- Carries a tool hose and a signal distributor above a robot's forearm.
- Datum: centre of the front support; positions run back along the part.
- Supports: two blocks, 50.8 long and 76.2 wide, at 0 and 541, with their tops in one sloping plane. Each has two M6 threads 24 apart lengthwise.
- Hose clamp: on top at 440, two M6 screws 52 apart crosswise. The 42 mm hose can tug with 300 N.
- Distributor: on top at 640, 128 long, two M6 screws 110 apart lengthwise.
- Clamp and distributor are changed on the line, from above only.
- It moves with the arm, amid weld spatter.
- 2,000 a year.

A straight length of rectangular tube needs only sawing and drilling. I take 6063-T6, 76.2 × 38.1 with walls of 3.2. Its width matches the blocks and leaves flat room for the clamp's screws, 52 apart.

Strength isn't the limit. With 300 N at the clamp, 100 mm from the rear support, the bending moment is about 25 N m. On 8,700 mm³ that is 3 MPa.

The tube is 850 long. It runs to 715 behind the datum, so the distributor, which ends at 704, lies on it fully. In front it stands out by 135.

At each block the lower wall has two 6.6 mm holes. Above them, 12 mm holes in the upper wall let the 10 mm screw heads and the key through, so the tube isn't squeezed. Clamp and distributor need threads that a 3.2 mm wall can't give. Four 9 mm holes with countersunk mouths take blind rivet nuts, set from above.

CAD program (CadQuery, mm):

```python
"""Hose rail."""

from math import cos, radians
import cadquery as cq

EDGE = 0.5  # countersink of the rivet nuts' holes
CLEARANCE = {3: 3.4, 4: 4.5, 5: 5.5, 6: 6.6, 8: 9, 10: 11, 12: 13.5, 16: 17.5}


def pair(apart):
    return (-apart / 2, 0), (apart / 2, 0)


LEAD_CLAMP_APART = 52  # DIN 3015 pipe clamp
TOP_PAD_X = 305
LUG_X = -212
RAIL_W, RAIL_H, RAIL_WALL, RAIL_X0, RAIL_X1, RAIL_SLOPE = 76.2, 38.1, 3.2, -715, 135, 17
BLOCK_POINTS = pair(24)
RAIL_HOLES = [(x + u, v) for x in (0, (LUG_X - TOP_PAD_X) / cos(radians(RAIL_SLOPE))) for u, v in BLOCK_POINTS]
RAIL_HEAD_D = 12
RAIL_CLAMP_X = -440
JUNCTION_X = -640
RIVET_NUT_D = 9
RAIL_CLAMP_TAPS = [(RAIL_CLAMP_X, y) for y, _ in pair(LEAD_CLAMP_APART)]
JUNCTION_TAPS = [(JUNCTION_X + x, y) for x, y in pair(110)]
RIVET_NUT_HOLES = RAIL_CLAMP_TAPS + JUNCTION_TAPS

rail = (
    cq.Workplane("YZ", origin=(RAIL_X0, 0, RAIL_H / 2))
    .rect(RAIL_W, RAIL_H)
    .rect(RAIL_W - 2 * RAIL_WALL, RAIL_H - 2 * RAIL_WALL)
    .extrude(RAIL_X1 - RAIL_X0)
)
rail = (
    rail.faces(">Z")
    .workplane(origin=(0, 0, RAIL_H))
    .pushPoints(RAIL_HOLES)
    .cboreHole(CLEARANCE[6], RAIL_HEAD_D, RAIL_WALL)
)
rail = (
    rail.faces(">Z")
    .workplane(origin=(0, 0, RAIL_H))
    .pushPoints(RIVET_NUT_HOLES)
    .cskHole(RIVET_NUT_D, RIVET_NUT_D + 2 * EDGE, 90, depth=RAIL_WALL)
)

result = rail
```
